Background: this piece is a toy puppy's snout and open mouth. It also holds the switch that senses a magnetic bone at the nose.

Requirements, with depths forward from the face's seat and heights from the floor:
- The seat in the face is a close recess for an outline 34.6 wide, heights 46 to 80.
- Two 2.2 mm screws come from behind at ±7, height 65.5, and reach 6.4 mm past the seat.
- The nose, 14.6 × 14.6, has its back at depth 13 and a 2.2 mm screw from behind at height 74.
- The tongue's back lies at depth 4. Its tab, 6 × 1.6, points rearward at height 54.2.
- A glass switch, 2 mm across and 14 long, lies lengthwise at height 69.7, centred at depth 2.
- Nose and tongue each withstand a 90 N pull.
- 100,000 a year, with no slides in the mould.

Everything here faces forward or back, so one straight pull can form it in ABS, parted at the back face. The snout is hollow with a 1.6 mm wall. The same wall stands behind the nose and takes its screw head.

The mouth is a pocket that flares by 14°, so it leaves the cavity freely. Its floor is 4 mm thick because the tongue's tab is cemented through it: 2 × (6 + 1.6) × 4 = 61 mm² of bond, or 1.5 MPa under 90 N. The price is a heavy jaw, which may show sink marks.

Two 4.4 mm bosses inside the snout take the fixing screws. Each has about 4.6 mm of full thread, good for some 600 N. A grooved rib carries the front half of the glass switch. The gate sits on a flat 0.5 mm down in the jaw's side, so its stub can't hold the muzzle off its recess.

The part in FreeCAD (millimetres):

```python
"""Muzzle. The face's seat is at x = -56.5, and forward is toward -X; z is the height from the floor."""

import math
import FreeCAD as App
import Part
from FreeCAD import Vector

WALL = 1.6
DRAFT = 1.5
RIB_DRAFT = 0.6
FIT = 0.1
SCAR = 0.5  # the most that a gate leaves standing; a pocket or a flat keeps it off a face that runs or seats
PILOT_D = 1.7
CLEAR_D = 2.4
BOSS_D = 4.4
MEDIUM = 8
MUZZLE_X = -56.5
JAW_HALF, JAW_DEPTH, JAW_APEX_Z = [(0, 80, 3), (11.5, 75.5, 2.6), (17.3, 62, 2.4), (12.5, 49.8, 2.6), (0, 46, 3.2)], 11.5, 58
SNOUT_HALF = [(0, 60.6, 3), (3.5, 59, 2.7), (9, 59.3, 2.3), (14.6, 64.5, 2), (13.2, 72.5, 2.1), (7.3, 78, 3), (0, 79.6, 4)]
SNOUT_DEPTH, SNOUT_APEX_Z = 19, 70
MOUTH_HALF, MOUTH_FLOOR, MOUTH_FLARE = [(0, 65), (7.5, 65), (12.6, 63), (11, 57), (6.3, 52.6), (0, 51.3)], 4, 14
NOSE_X, NOSE_DEPTH, NOSE_APEX_Z = -69.5, 9, 74
NOSE_HALF = [(0, 80.2, 2.3), (4.6, 79.5, 2.2), (7.3, 76.2, 2.2), (5.7, 70.5, 2.4), (2.4, 66.5, 2.6), (0, 65.6, 2.6)]
TONGUE_APEX_Z = 53.5
MUZZLE_SCREW = (7, 65.5)
REED_D = 2
REED_Z = 69.7
REED_REST_W = 2.4
FAR = 60  # beyond any shell


def slope(angle):
    return math.tan(math.radians(angle))


def post(at, d, start, end, draft=RIB_DRAFT):
    """A round post along X at (y, z), d across at its start; it widens toward its end by the draft."""
    base, way, height = Vector(start, *at), Vector(math.copysign(1, end - start), 0, 0), abs(end - start)
    if draft:
        return Part.makeCone(d / 2, d / 2 + height * slope(draft), height, base, way)
    return Part.makeCylinder(d / 2, height, base, way)


def block(ys, zs, start, end, draft=RIB_DRAFT, by=0.0):
    """A rectangular block along X, grown by so much at its start; it widens toward its end by the draft."""
    def ring(x, grown):
        y0, y1, z0, z1 = ys[0] - grown, ys[1] + grown, zs[0] - grown, zs[1] + grown
        return [Vector(x, y0, z0), Vector(x, y1, z0), Vector(x, y1, z1), Vector(x, y0, z1)]

    low, high = ring(start, by), ring(end, by + abs(end - start) * slope(draft))
    sides = [[low[k - 1], low[k], high[k], high[k - 1]] for k in range(4)]
    faces = [Part.Face(Part.makePolygon([*f, f[0]])) for f in (low, high, *sides)]
    return Part.Solid(Part.Shell(faces))


def pilot(at, mouth, bottom):
    """The cored hole of a thread-forming screw."""
    return post(at, PILOT_D - abs(mouth - bottom) * slope(RIB_DRAFT), bottom, mouth)


def span(size, middle=0.0):
    return middle - size / 2, middle + size / 2


def pair(at):
    return [at, (-at[0], at[1])]


def both(half):
    """A closed outline from its half, which starts and ends on the centre line."""
    return [*half, *[(-p[0], *p[1:]) for p in half[-2:0:-1]]]


def spline_poles(points):
    """The poles of the closed, uniform cubic spline through the points."""
    n, poles = len(points), points
    for _ in range(24):
        poles = [(points[k] * 6 - poles[k - 1] - poles[(k + 1) % n]) / 4 for k in range(n)]
    return poles


def loop(points, count):
    """Samples of the closed cubic spline through the points."""
    n, poles = len(points), spline_poles([Vector(*p) for p in points])
    samples = []
    for i in range(count):
        k, t = divmod(n * (i + 0.5) / count, 1)
        shares = ((1 - t) ** 3, 4 - 6 * t * t + 3 * t ** 3, 1 + 3 * t * (1 + t - t * t), t ** 3)
        spot = Vector()
        for j, w in enumerate(shares):
            spot = spot + poles[(int(k) + j - 1) % n] * (w / 6)
        samples.append(spot)
    return samples


def inset(rim, by):
    """The samples of a closed outline, moved inward."""
    way = math.copysign(1, sum(a.x * b.y - a.y * b.x for a, b in zip(rim, rim[1:] + rim[:1])))
    runs = [rim[(k + 1) % len(rim)] - rim[k - 1] for k in range(len(rim))]
    return [p + Vector(-t.y, t.x, 0).normalize() * (by * way) for p, t in zip(rim, runs)]


def wire(points):
    """A smooth closed wire through the points."""
    n, q = len(points), spline_poles(points)
    poles = [points[0], (q[0] * 2 + q[1]) / 3, *q[1:], (q[-1] + q[0] * 2) / 3, points[0]]
    curve = Part.BSplineCurve()
    curve.buildFromPolesMultsKnots(poles, [4] + [1] * (n - 1) + [4], [float(k) for k in range(n + 1)], False, 3)
    return Part.Wire([curve.toShape()])


def plug(outline, start, end, by=0.0, draft=0.0, count=32):
    """A smooth outline drawn along X, grown by so much at its start; it widens toward its end by the draft."""
    rim = loop(outline, count)
    rings = [[Vector(x, p.x, p.y) for p in inset(rim, -by - abs(x - start) * slope(draft))] for x in (start, end)]
    return Part.makeLoft([wire(ring) for ring in rings], True, True)


def dome(outline, height, apex, wall=0.0, count=32, rings=16):
    """Half a rounded body: the outline on the face's seat closes toward the apex, with draft. With wall it is so much smaller all round."""
    rim, apex, high = inset(loop(outline, count), wall), Vector(*apex), abs(height) - wall
    full = sum(p.z for p in rim) / count
    fine = [(math.cos(t) ** (2 / full), math.sin(t) ** (2 / full)) for t in (k * math.pi / 1600 for k in range(800)) if math.cos(t) ** (2 / full) > 0.06]
    run = [0.0]
    for a, b in zip(fine, fine[1:]):
        run.append(run[-1] + math.dist(a, b))
    sections = []
    for k in range(rings):
        reach = run[-1] * k / (rings - 1)
        rise = max(f[1] for f, r in zip(fine, run) if r <= reach)
        ring = []
        for p in rim:
            out = Vector(p.x, p.y, 0) - apex
            flat = apex + out * ((1 - rise ** p.z) ** (1 / p.z) * (1 - slope(DRAFT) * rise * high / out.Length))
            ring.append(Vector(MUZZLE_X + math.copysign(rise * high, height), flat.x, flat.y))
        sections.append(wire(ring))
    return Part.makeLoft(sections, True, False, False, 8)


def jaw_body(wall=0.0):
    return dome(both(JAW_HALF), -JAW_DEPTH, (0, JAW_APEX_Z), wall)


def snout_body(wall=0.0):
    return dome(both(SNOUT_HALF), -SNOUT_DEPTH, (0, SNOUT_APEX_Z), wall, 36)


def nose_seat(grow=0.0):
    return plug(both(NOSE_HALF), NOSE_X + grow, NOSE_X - NOSE_DEPTH, FIT / 2 + grow, RIB_DRAFT, 20)


def tongue_tab(by=0.0):
    return block(span(6), span(1.6, TONGUE_APEX_Z + 0.7), MUZZLE_X + 3 * by - FIT, MUZZLE_X - MOUTH_FLOOR - 0.5, RIB_DRAFT, by)


room = snout_body(WALL)
room = room.cut(nose_seat(WALL))
for at in pair(MUZZLE_SCREW):
    room = room.cut(post(at, BOSS_D, MUZZLE_X, MUZZLE_X - SNOUT_DEPTH))
reed_rest = block(span(REED_REST_W), (SNOUT_HALF[0][1], REED_Z - REED_D / 4), MUZZLE_X - 1, NOSE_X)
reed_rest = reed_rest.cut(post((0, REED_Z), REED_D + FIT / 2, NOSE_X, MUZZLE_X, 0.3))
room = room.cut(reed_rest)  # the reed switch's rest

muzzle = jaw_body()
muzzle = muzzle.cut(plug(both(MOUTH_HALF), MUZZLE_X - MOUTH_FLOOR, MUZZLE_X - JAW_DEPTH - 1, 0, MOUTH_FLARE, 30))
muzzle = muzzle.fuse(snout_body()).removeSplitter()
muzzle = muzzle.cut(room)
muzzle = muzzle.cut(nose_seat())
muzzle = muzzle.cut(tongue_tab(FIT / 2))
muzzle = muzzle.cut(block((JAW_HALF[2][0] - SCAR, FAR), (0, 2 * FAR), MUZZLE_X, MUZZLE_X - JAW_DEPTH, DRAFT))  # the gate's flat, down in the face's seat
for at in pair(MUZZLE_SCREW):
    muzzle = muzzle.cut(pilot(at, MUZZLE_X + 1, MUZZLE_X - MEDIUM))
muzzle = muzzle.cut(post((0, NOSE_APEX_Z), CLEAR_D, NOSE_X - 1, NOSE_X + WALL + 1, 0))

result = muzzle
Part.show(result)
```
